The upper bearing and the motor of a turning knife need a deck. Datum: the knife's axis, and your underside, 83 mm above the bed; x points away from the gantry.

- Back plate: face at x = -33.3. At mid-thickness of your deck, 4.8 mm up, it has screw holes for M4 at y = -8 and 26, and 3 mm dowels at y = -35 and 12.
- Bearing, 26 x 5 mm, on the axis, its lower face at the datum. A second one sits in a deck below.
- Size 17 motor on top, at x = -11.9, y = -34.8, driving a belt underneath. It must slide 1 mm out and 3 mm in. The driven pulley below is 42 mm wide.
- Home sensor, M5 x 0.5, at y = 17.5. Cables, 16 mm hole, at x = -19, y = 45.
- Round cover, inside radius 60.2 about x = -14, with straight sides from there to the back plate, screwed at x = -22 on both sides.

Cutting puts 110 N sideways on the bearing. 300 a year.

Bearing, motor and dowels must keep their places to each other, so the deck is milled from 9.53 mm aluminium plate. Dowels set its place against the back plate, and two M4 screws hold it.

The bearing's seat opens downward and is 5.3 mm deep. The spare 0.3 mm keeps tolerances in the decks from squeezing the two bearings against each other. A 23 mm hole above leaves a lip for the outer ring.

The motor's pilot and screws run in slots with 4 mm of travel, so the motor itself tensions the belt. Only three screws are used: the fourth would lie 19.6 mm from the axis, over the pulley's 21 mm radius.

The sides follow the cover and are tapped M3 for it, 5.5 mm deep; an M3 x 6 screw goes 5.2 mm in. A core hole 8 mm deep would break up to 0.6 mm into the cable hole and leave a sharp edge by the cables. So it is 6.5 mm deep, and the thread is finished with a bottoming tap. That leaves 0.9 mm of metal before the cable hole, and 0.5 mm at the drill's point. The front is cut off at x = 20, 7 mm beyond the bearing.

The part in build123d (millimetres):

```python
"""Middle plate. z is measured from the bed, so the underside, the brief's datum, lies at z = 83."""

import math
from build123d import *

PLATE = 9.53                                    # 3/8 inch plate
PITCH = {2: 0.4, 3: 0.5, 4: 0.7, 5: 0.8, 6: 1, 8: 1.25, 10: 1.5}
CLEAR = {2: 2.4, 3: 3.4, 4: 4.5, 5: 5.5, 6: 6.6}
LEAD_IN = 0.4
SLIP = 0.02
BEARINGS = {625: (5, 8.5, 16, 5), 608: (8, 12.5, 22, 7), 6803: (17, 19.9, 26, 5)}      # bore, inner ring, outside, width
WHEEL_W = 11
WHEEL_SPACER = 18.5
METAL_PRESS = 0.01
SEAT_LIP = 2
TOOL_X = 70
BACK_T = 12.7
BACK_X = WHEEL_W / 2 + WHEEL_SPACER - TOOL_X
FACE_X = BACK_X + BACK_T
HEAD_CENTRE = -14
GUARD_R = 61
GUARD_T = 0.76
MIDDLE_Z = 83
MIDDLE_X = 20
GUARD_SCREW_X, HEAD_WIRE_AT, HEAD_WIRE_D = -22, (-19, 45), 16
DOWEL_D, DOWEL_L = 3, 12
QUILL_SHOULDER = 20
NEMA17_HOLES = 31
NEMA17_PILOT = 22
C_MOTOR_AT = (-11.9, -34.8)
C_TAKE_UP = (-1, 3)                             # the motor slides along y: out to tension its belt, in to fit it
SENSOR_Y = 17.5
SENSOR_D = 5
UP = (0, 0, 1)
DOWN = (0, 0, -1)
LEFT = (-1, 0, 0)
RIGHT = (1, 0, 0)
BACK = (0, 1, 0)
SIDES = (-1, 1)
HIGH = (Align.CENTER, Align.CENTER, Align.MAX)


def at(x, y, z, way=UP, x_way=None):
    return Plane((x, y, z), x_way or (BACK if way[0] else RIGHT), way).location


def square(pitch):
    return [Pos(a * pitch / 2, b * pitch / 2) for a in SIDES for b in SIDES]


def within(frames, places):
    return [frame * place for frame in frames for place in places]


def sunk(places, depth):
    return [place * Pos(0, 0, -depth) for place in places]


MIDDLE_SCREWS, MIDDLE_DOWELS = ([at(BACK_X, y, MIDDLE_Z + PLATE / 2, LEFT) for y in ys] for ys in ((-8, 26), (-35, 12)))
GUARD_SCREWS = [at(GUARD_SCREW_X, side * GUARD_R, MIDDLE_Z + PLATE / 2, (0, side, 0)) for side in SIDES]
C_MOTOR_SCREWS = [place for place in within([at(*C_MOTOR_AT, MIDDLE_Z, DOWN)], square(NEMA17_HOLES)) if math.hypot(place.position.X, place.position.Y) > QUILL_SHOULDER + 5]      # the fourth would lie over the pulley


def drill(places, d, depth):
    with Locations(*places):
        Cylinder(d / 2, depth, align=HIGH, mode=Mode.SUBTRACT)


def tap(places, size, depth, spare=3):
    """A blind thread, with its core hole deeper by the spare pitches."""
    drill(places, size, depth)
    drill(places, round(size - PITCH[size], 1), depth + spare * PITCH[size])


def bore(places, d, depth):
    """A seat with a lead-in."""
    drill(places, d, depth)
    with Locations(*places):
        Cone(d / 2 - LEAD_IN, d / 2 + LEAD_IN, 2 * LEAD_IN, align=HIGH, mode=Mode.SUBTRACT)


def head_outline(z, radius, left, corner=0):
    with BuildSketch(Plane.XY.offset(z)) as sketch:
        with BuildLine():
            Polyline((HEAD_CENTRE, radius), (left, radius), (left, -radius), (HEAD_CENTRE, -radius))
            ThreePointArc((HEAD_CENTRE, -radius), (HEAD_CENTRE + radius, 0), (HEAD_CENTRE, radius))
        make_face()
        if corner:
            fillet(sketch.vertices().group_by(Axis.X)[0], corner)
    return sketch.sketch


def bearing_deck(face, depth, screws, dowels):
    """The seat of a 6803 from that face, the cable hole, and the holes in the edge that meets the back plate."""
    outside = BEARINGS[6803][2]
    bore([face], outside - METAL_PRESS, depth)
    drill([face], outside - SEAT_LIP - 1, PLATE)
    bore([Pos(*HEAD_WIRE_AT) * face], HEAD_WIRE_D, PLATE)
    tap(sunk(screws, BACK_T), 4, 9)
    drill(sunk(dowels, BACK_T), DOWEL_D + SLIP, DOWEL_L / 2 + 1)


with BuildPart() as plate:
    extrude(head_outline(MIDDLE_Z, GUARD_R - GUARD_T, FACE_X), PLATE)
    split(bisect_by=Plane.YZ.offset(MIDDLE_X), keep=Keep.BOTTOM)
    bearing_deck(at(0, 0, MIDDLE_Z, DOWN), BEARINGS[6803][3] + 0.3, MIDDLE_SCREWS, MIDDLE_DOWELS)
    with BuildSketch(Plane((0, sum(C_TAKE_UP) / 2, MIDDLE_Z))):      # NEMA 17, in slots
        for spots, width in (([C_MOTOR_AT], NEMA17_PILOT + 0.2), ([tuple(screw.position)[:2] for screw in C_MOTOR_SCREWS], CLEAR[3])):
            with Locations(*spots):
                SlotCenterToCenter(C_TAKE_UP[1] - C_TAKE_UP[0], width, rotation=90)
    extrude(amount=PLATE, mode=Mode.SUBTRACT)
    drill([at(0, SENSOR_Y, MIDDLE_Z + PLATE)], SENSOR_D, PLATE)
    tap(sunk(GUARD_SCREWS, GUARD_T), 3, 5.5, 2)      # with a bottoming tap: the core hole ends short of the cable hole

result = plate.part
```
